This housing joins a spring-loaded locating pin to a robot gripper. Datum: front face and pin axis, with the bracket on the +x side.

- Guide a 24.96 mm bronze sleeve and centre a 24.98 x 3 mm spigot at the front.
- Length 79 mm between the front plate and the rear cap.
- M5 screws: front at x = -18 and 16.2, reaching 8.4 mm in; rear at x = ±20, reaching 9.4 mm in.
- Bracket, on either side: face 12.5 mm from the axis, edge at x = 13. M10 bolts at z = 9 and 39, pressed-in 8 m6 dowels at z = 24 and 54, all at x = 25.
- Hold two switches, 5 mm wide with 6.6 x 1.8 mm wing nuts, adjustable lengthwise and clear of the bracket. Their seats lie within 6 mm of a 24.5 mm ring magnet inside.
- Load: 200 N sideways, 60 mm ahead of the front face.
- Weld shop dust. 1,200 a year.

The switches need long slots and the magnet needs a non-magnetic wall, so I choose an aluminium 6061-T6 extrusion. At 1,200 a year the die pays, and it forms both T-slots. Each has a 5.5 mm mouth, is 7 mm wide inside and 5 mm deep, and its floor lies 5.25 mm from the magnet. The slots sit on 45° bevels on the side away from the bracket.

The lug is 25 mm thick and centred, so either face meets the bracket. Its shoulder is at x = 12, 1 mm short of the bracket's edge. Bolt holes are 11 mm. Dowel holes are reamed to 7.98 mm for a press fit.

The bore is 25 H7 after hard anodising, which gives the bronze a hard running face. Threads are 12 mm deep. The front thread at x = 16.2 is the tight spot: 0.8 mm of metal remains to the first bolt hole and 1.2 mm to the bore.

The model, in CadQuery:

```python
"""Body."""

from math import radians, sqrt, tan
import cadquery as cq

BODY_L, BODY_W, BODY_H = 79, 62, 38
BACK = 25  # axis to the narrow face opposite the lug
LUG = 25  # thickness and projection
LUG_END = BODY_W - BACK
SHOULDER = LUG_END - LUG
BEVEL = 22.5  # axis to each bevel
SLOT_ANGLES = (225, 135)  # bevels on the -y and +y sides
CORNER = 1
SLOT_MOUTH, SLOT_W, SLOT_DEPTH, SLOT_LIP = 5.5, 7, 5, 1.5  # T-slot for 5 mm cylinder switches
SLOT_FLOOR = BEVEL - SLOT_DEPTH
DIE_R = 0.4  # radius in the corners of the extruded slots
BORE = 25  # H7 when coated
LEAD_IN = 0.5  # chamfer at both ends of the bore
MOUNT_X, MOUNT_FIRST, MOUNT_PITCH = 25, 9, 15
BOLT_HOLE, DOWEL = 11, 8  # for M10 bolts (ISO 273) and 8 m6 dowels (ISO 8734)
DOWEL_HOLE = DOWEL - 0.02  # undersize reamer, for a press fit
BOLT_Z = (MOUNT_FIRST, MOUNT_FIRST + 2 * MOUNT_PITCH)
DOWEL_Z = tuple(z + MOUNT_PITCH for z in BOLT_Z)
M5 = 5
M5_CORE = 4.2
THREAD_DEPTH, CORE_DEPTH = 12, 15  # in the body's ends
DRILL_POINT = 140
WEB = 0.8  # between the first bolt hole and the thread beside it
LUG_SCREW_X = MOUNT_X - BOLT_HOLE / 2 - WEB - M5 / 2  # the screw on the lug's side is set in, so that its thread clears that hole
PLATE_SCREWS = (-18, LUG_SCREW_X)
CAP_SCREWS = (-20, 20)


def mirrored(half):
    """The whole outline from its half above the x axis."""
    return [*half, *((x, -y) for x, y in reversed(half))]


def body_outline():
    """The body's corners."""
    reach, side, face = BEVEL * sqrt(2), BODY_H / 2, LUG / 2
    return mirrored([(LUG_END, face - CORNER), (LUG_END - CORNER, face), (SHOULDER, face),
                     (SHOULDER, side - CORNER), (SHOULDER - CORNER, side), (side - reach, side), (-BACK, reach - BACK)])


def t_slot():
    """The room of a T-slot that opens towards +x."""
    mouth = cq.Workplane().box(2 * SLOT_DEPTH, SLOT_MOUTH, BODY_L, centered=(False, True, False))
    return (
        cq.Workplane()
        .box(SLOT_DEPTH - SLOT_LIP, SLOT_W, BODY_L, centered=(False, True, False))
        .edges("|Z").fillet(DIE_R)
        .union(mouth)
        .translate((SLOT_FLOOR, 0, 0))
    )


def tapped_hole():
    """The room of a blind M5 hole, from z = 0 down."""
    point = M5_CORE / 2 / tan(radians(DRILL_POINT / 2))
    return (
        cq.Workplane("XZ")
        .polyline([(0, 0), (0, -CORE_DEPTH - point), (M5_CORE / 2, -CORE_DEPTH), (M5_CORE / 2, -THREAD_DEPTH), (M5 / 2, -THREAD_DEPTH),
                   (M5 / 2, 0)])
        .close()
        .revolve(360, (0, 0), (0, 1))
    )


def cross_holes(d, heights):
    """The room of the holes through the lug."""
    return cq.Workplane("XZ").pushPoints([(MOUNT_X, z) for z in heights]).circle(d / 2).extrude(LUG, both=True)


slot, tapped = t_slot(), tapped_hole()
body = (
    cq.Workplane()
    .polyline(body_outline()).close()
    .moveTo(0, 0).circle(BORE / 2)
    .extrude(BODY_L)
    .edges("%CIRCLE").chamfer(LEAD_IN)
)
for angle in SLOT_ANGLES:
    body = body.cut(slot.rotate((0, 0, 0), (0, 0, 1), angle))
body = body.cut(cross_holes(BOLT_HOLE, BOLT_Z)).cut(cross_holes(DOWEL_HOLE, DOWEL_Z))
for x in CAP_SCREWS:
    body = body.cut(tapped.translate((x, 0, BODY_L)))
for x in PLATE_SCREWS:
    body = body.cut(tapped.rotate((0, 0, 0), (1, 0, 0), 180).translate((x, 0, 0)))

result = body
```
